A 1,400 kg robot is lifted off its pedestal by a forklift. Two pockets in line on each side of its cast base guide the tines.

- Tine: 100 mm wide, 40 mm thick, running level along the base wall.
- Wall: flat, leaning 1.5° from upright. It has four M10 threads at ±25 mm along and ±14 mm up from the datum, which is the centre of the pattern.
- Room on the wall: 138 mm long, 70 mm below the datum and 48 mm above it. Outwards nothing limits the part.
- Load: two pockets at opposite corners may carry everything, 7 kN upwards each.
- Nothing may stand in the tine's way.
- Screws must be reachable from outside.
- Indoor plant, knocks from the tines.
- 1,600 a year.

The tine needs a closed, smooth tunnel, and rectangular steel tube already is one. A 124 mm length of 127 x 76.2 mm tube with 9.5 mm walls is sawn off, drilled and countersunk in a jig, and tumbled. No welding is needed.

Inside it measures 108 x 57 mm. A 100 x 40 mm tine tilted by 1.5° takes about 101 x 43 mm, so it enters with room to spare.

The four screws are countersunk, 22.4 mm across at the inner face, so their heads leave the whole tunnel free. Holes of 23 mm in the outer wall, in line with them, let screw and key through.

The load acts about 63 mm off the wall: 7 kN × 63 mm = 440 N m. Tipping about the upper edge of the tube's flat, this pulls each lower screw with roughly 6 kN, which is modest for M10.

CAD program (build123d, mm):

```python
"""Fork pocket."""

import math
from build123d import *

CENTRE = (0, 0)
LEAD_IN = 0.5
CLEARANCE = {4: 4.5, 5: 5.5, 6: 6.6, 8: 9, 10: 11, 12: 13.5, 16: 17.5, 20: 24}
POCKET_W = 127
POCKET_H = 76.2
POCKET_WALL = 9.525
POCKET_R = 15
POCKET_L = 124
POCKET_HOLES = [(-25, -14), (-25, 14), (25, -14), (25, 14)]
FLUSH_D = 10
FLUSH_HEAD = 22.4
FLUSH_WAY_D = 23


def spot(axis, at, point):
    """The point (u, v) of a plane across an axis."""
    u, v = point
    return {"X": (at, u, v), "Y": (u, at, v), "Z": (u, v, at)}[axis]


def across(axis, at):
    return {"X": Plane.YZ.offset(at), "Y": Plane.XZ.offset(-at), "Z": Plane.XY.offset(at)}[axis]


def outline(corners):
    """A polygon of corners (u, v) or (u, v, radius)."""
    points = [c[:2] for c in corners]
    if sum(a[0] * b[1] - b[0] * a[1] for a, b in zip(points, points[1:] + points[:1])) < 0:
        points.reverse()
    with BuildSketch() as sketch:
        Polygon(*points, align=None)
        for u, v, radius in (c for c in corners if len(c) == 3 and c[2]):
            fillet(sketch.vertices().sort_by_distance((u, v, 0))[0], radius)
    return sketch.sketch


def oblong(u0, u1, v0, v1, radius=0):
    return outline([(u0, v0, radius), (u1, v0, radius), (u1, v1, radius), (u0, v1, radius)])


def discs(d, *centres):
    with BuildSketch() as sketch:
        with Locations(*(centres or [CENTRE])):
            Circle(d / 2)
    return sketch.sketch


def pad(sketch, axis, start, end, draft=0, mode=Mode.ADD):
    """Extrudes a sketch along an axis; with draft it narrows toward the end."""
    way = Vector(spot(axis, 1 if end > start else -1, CENTRE))
    faces = [face if face.normal_at().dot(way) > 0 else -face for face in (across(axis, start) * sketch).faces()]
    extrude(faces, abs(end - start), dir=way, taper=draft, mode=mode)


def cut(sketch, axis, start, end, draft=0):
    pad(sketch, axis, start, end, draft, Mode.SUBTRACT)


def turned(axis, profile, centre=CENTRE, mode=Mode.ADD):
    """Revolves a profile of (diameter, place along the axis), closed to the axis at both ends."""
    points = [(profile[0][1], 0), *[(at, d / 2) for d, at in profile], (profile[-1][1], 0)]
    origin, way = spot(axis, 0, centre), Vector(spot(axis, 1, CENTRE))
    plane = Plane(origin, way, way.cross(Vector(spot(axis, 0, (-1, 0)))))
    revolve((plane * outline(points)).faces(), Axis(origin, way), mode=mode)


def steps(start, *lands, lead=LEAD_IN):
    """The profile of a stepped shaft, from lands (diameter, end), with a chamfer at both ends."""
    profile, at = [], start
    for d, end in lands:
        profile += [(d, at), (d, end)]
        at = end
    run = math.copysign(lead, at - start)
    (first, _), (last, _) = profile[0], profile[-1]
    return [(first - 2 * lead, start), (first, start + run), *profile[1:-1], (last, at - run), (last - 2 * lead, at)] if lead else profile


def bore(axis, mouth, *lands, centre=CENTRE, lead=LEAD_IN):
    """A stepped bore, from lands (diameter, end), with a lead-in at its mouth."""
    (d, end), profile = lands[0], steps(mouth, *lands, lead=0)
    mouth_edge = [(d + 2 * lead, mouth), (d, mouth + math.copysign(lead, end - mouth))] if lead else profile[:1]
    turned(axis, mouth_edge + profile[1:], centre, Mode.SUBTRACT)


with BuildPart() as part:
    pad(oblong(-POCKET_W, 0, -POCKET_H / 2, POCKET_H / 2, POCKET_R), "X", -POCKET_L / 2, POCKET_L / 2)
    cut(oblong(POCKET_WALL - POCKET_W, -POCKET_WALL, POCKET_WALL - POCKET_H / 2, POCKET_H / 2 - POCKET_WALL, POCKET_R - POCKET_WALL), "X", -POCKET_L, POCKET_L)
    for at in POCKET_HOLES:
        bore("Y", -POCKET_WALL - 1, (CLEARANCE[FLUSH_D], 0), centre=at, lead=(FLUSH_HEAD - CLEARANCE[FLUSH_D]) / 2 + 1)
    cut(discs(FLUSH_WAY_D, *POCKET_HOLES), "Y", -POCKET_W, -POCKET_W / 2)  # for screw and driver

result = part.part
```
